Two arms of a picking head, one on either side of a fixed plate, each swing through up to 31° on one of these bushes. Each arm is 5 mm thick with a reamed 8 mm bore, and its near face must stand 1.1 mm off the plate; one M5 bolt through the plate clamps both bushes, each under a 15 mm washer that must not pinch the arm. The harder worked arm brings 210 N across the bush and a tilting moment of 4 N m, slowly and thousands of times a day, in dust and wet sap; ten bushes are needed a year.

The bolt must be tight while the arm stays free, so the bush is clamped and the arm turns on it. From the plate outward it has a flange 1 mm thick and a body 5.1 mm long. With a 5 mm arm, 0.1 mm of play remains, and the near face can stand at the 1.1 mm asked for.

The body is 7.94 mm across in the 8 mm bore, and a 5.2 mm hole fits the M5 bolt. Its chamfered end leaves the arm at least 4.7 mm to bear on. The 210 N makes 210 / (7.94 × 4.7) = 5.6 MPa, light for phosphor bronze, which runs on aluminium or steel with little grease.

The flange is 14 mm across so that flange and washer can take the tilt: 4 N m over 14 mm is about 290 N. For that they must meet the arm before it binds on the body. With 0.3 mm of play they wouldn't: the arm would bind at a tilt of 0.06 / 5 = 0.012 rad, but meet flange and washer only at 0.3 / 14 = 0.021 rad, so the edges of its bore would carry 4 N m over 5 mm, 800 N each, and wear. With 0.1 mm, flange and washer meet the arm first, at 0.1 / 14 = 0.007 rad. The bush is turned from rod, parted off and faced, its body to 0.1 mm over the arm's measured thickness if that is not 5 mm.

The part in build123d (millimetres):

```python
"""Pivot bush."""

from build123d import *

BUSH_D = 8
BUSH_L = 6.1  # flange 1, arm 5 and play 0.1, so that flange and washer take the arm's tilt


def polygon(corners):
    """A sketch through corners (x, y), or (x, y, radius) where one is rounded."""
    points = [c[:2] for c in corners]
    if sum(p[0] * q[1] - q[0] * p[1] for p, q in zip(points, points[1:] + points[:1])) < 0:
        points.reverse()
    with BuildSketch() as shape:
        Polygon(*points, align=None)
        for x, y, radius in (c for c in corners if len(c) == 3):
            fillet(shape.vertices().sort_by_distance((x, y, 0))[0], radius)
    return shape.sketch


def turned(profile):
    """A body of revolution about z, through corners (radius, z)."""
    with BuildPart() as body:
        revolve(Plane.XZ * polygon(profile), Axis.Z)
    return body.part


def lathe_body(outside, bore):
    return turned(outside + bore[::-1])


def bush_profile():
    seat, top = (BUSH_D - 0.06) / 2, BUSH_L
    return [(7, 0), (7, 1), (seat, 1), (seat, top - 0.3), (seat - 0.3, top)], [(2.6, 0), (2.6, top)]


result = lathe_body(*bush_profile())
```
